This part is the cylindrical middle of a small two-pole motor's housing: it joins two end shields and returns the magnets' flux, an estimated 0.166 mWb a pole. Counted from its front rim, the shields' shoulders lie at 0 and 33.5 mm, with 30 mm flanges to lie flush with and 26.96 mm spigots inside; two magnet arcs, 130° wide and 27 mm across outside, lie from 6 to 30 mm, centred at 90 and 270°, and at those angles each shield has a pair of ears, 5.36 mm over both, 2.5 mm long and reaching a radius of 14.8 mm, which a punch can spread. The joints pass on 70 mNm of motor torque, 20 N on the shaft and 50 N when a plug is pulled off a terminal at the rear, indoors at up to 85 °C, and 300,000 are needed a year.

The part must conduct flux and give the ears something to grip. Mild steel does both, and at 300,000 a year a blanked strip rolled shut on a mandrel carries its notches already. Zinc plating with a yellow trivalent-chromium passivation protects it; classic yellow chromate contains hexavalent chromium, which RoHS restricts, and protects less once it has been above about 70 °C.

The wall is 1.5 mm: 0.166 mWb / (2 x 1.5 x 33.5 mm²) = 1.65 T. With 1.0 mm it would be 2.5 T, beyond what steel carries. A thicker wall would take room from the magnets.

Each rim has two opposite notches, 5.4 mm wide at the mouth, 3 mm deep and 0.6 mm wider a side at the bottom. Ears spread against these sloping flanks pull the shield onto the rim.

Three dovetails, reaching across in turn, lock the seam. Measured to the middle of the 0.06 mm gap, their necks are 3.4 mm and their heads 5 mm wide. The seam lies 25° from the middle of one magnet, where the wall carries less flux than between the magnets.

CAD program (FreeCAD, mm):

```python
"""Tube."""

import math
import FreeCAD as App
import Part
from FreeCAD import Vector

BODY_R = 15
TUBE_L = 33.5
TUBE_T = 1.5
BORE_R = BODY_R - TUBE_T
NOTCH_W, NOTCH_DEPTH, NOTCH_FLARE, NOTCH_CORNER = 5.4, 3, 0.6, 0.6
SEAM_AT, SEAM_GAP = 205, 0.06  # turned from +y, so the seam lies at 295 degrees, over a magnet, where less flux crosses it
DOVETAIL_WAYS, DOVETAIL_PITCH = (1, -1, 1), 10
DOVETAIL_L, DOVETAIL_NECK, DOVETAIL_HEAD, DOVETAIL_CORNER = 1.8, 3.4, 5, 0.5
HALF_TURNS = (0, 180)


def both_sides(half):
    """An outline that is symmetric about its second axis, from the corners of one half."""
    return [*half, *((-c[0], *c[1:]) for c in reversed(half) if c[0])]


def outline(corners, y):
    """A closed wire through corners (x, z) or (x, z, radius), square to the y axis at y."""
    points = [Vector(c[0], y, c[1]) for c in corners]
    arcs, ends = [], []
    for i, corner in enumerate(corners):
        p = points[i]
        if len(corner) == 2:
            arcs.append(None)
            ends.append((p, p))
            continue
        radius = corner[2]
        back = (points[i - 1] - p).normalize()
        ahead = (points[(i + 1) % len(points)] - p).normalize()
        half = back.getAngle(ahead) / 2
        reach = radius / math.tan(half)
        start, end = p + back * reach, p + ahead * reach
        middle = p + (back + ahead).normalize() * (radius / math.sin(half) - radius)
        arcs.append(Part.Arc(start, middle, end).toShape())
        ends.append((start, end))

    edges = []
    for i, arc in enumerate(arcs):
        if arc:
            edges.append(arc)
        edges.append(Part.LineSegment(ends[i][1], ends[(i + 1) % len(ends)][0]).toShape())
    return Part.Wire(edges)


def radial(corners, r0, r1):
    """A wedge on the +y side with radial walls, that reaches from within r0 to beyond r1; its corners are (arc length on the body, z)."""
    low = r0 * math.cos(max(abs(c[0]) for c in corners) / BODY_R) - 0.1
    wires = [outline([(y * math.tan(s / BODY_R), *rest) for s, *rest in corners], y) for y in (low, r1 + 0.1)]
    return Part.makeLoft(wires, True, True)


def ring(r0, r1, height):
    return Part.makeCylinder(r1, height).cut(Part.makeCylinder(r0, height))


def notch_corners(rim, inward):
    """A dovetail notch in the tube's rim at z = rim."""
    return both_sides([(NOTCH_W / 2, rim), (NOTCH_W / 2 + NOTCH_FLARE, rim + inward * NOTCH_DEPTH, NOTCH_CORNER)])


def seam_corners(side):
    """One edge of the seam, as (arc length, z); side 1 ends the sheet, -1 begins it. Dovetails reach across it in turn."""
    gap, corners = side * SEAM_GAP / 2, []
    for k, reach in enumerate(DOVETAIL_WAYS):
        z, slim = TUBE_L / 2 + (k - 1) * DOVETAIL_PITCH, reach * gap
        tail = [(-gap, DOVETAIL_NECK / 2 - 1.5 * slim, DOVETAIL_CORNER + slim), (reach * DOVETAIL_L - gap, DOVETAIL_HEAD / 2 - 1.5 * slim, DOVETAIL_CORNER - slim)]
        corners += [(s, z - w, r) for s, w, r in tail] + [(s, z + w, r) for s, w, r in reversed(tail)]
    return [(-gap, 0), *corners, (-gap, TUBE_L)]


tube = ring(BORE_R, BODY_R, TUBE_L)
for rim, inward in ((0, 1), (TUBE_L, -1)):
    notch = radial(notch_corners(rim, inward), BORE_R - 0.5, BODY_R + 0.5)
    for turn in HALF_TURNS:
        tube = tube.cut(notch.rotated(Vector(0, 0, 0), Vector(0, 0, 1), turn))
seam = radial(seam_corners(1) + seam_corners(-1)[::-1], BORE_R - 0.5, BODY_R + 0.5)
tube = tube.cut(seam.rotated(Vector(0, 0, 0), Vector(0, 0, 1), SEAM_AT))

result = tube
Part.show(result)
```
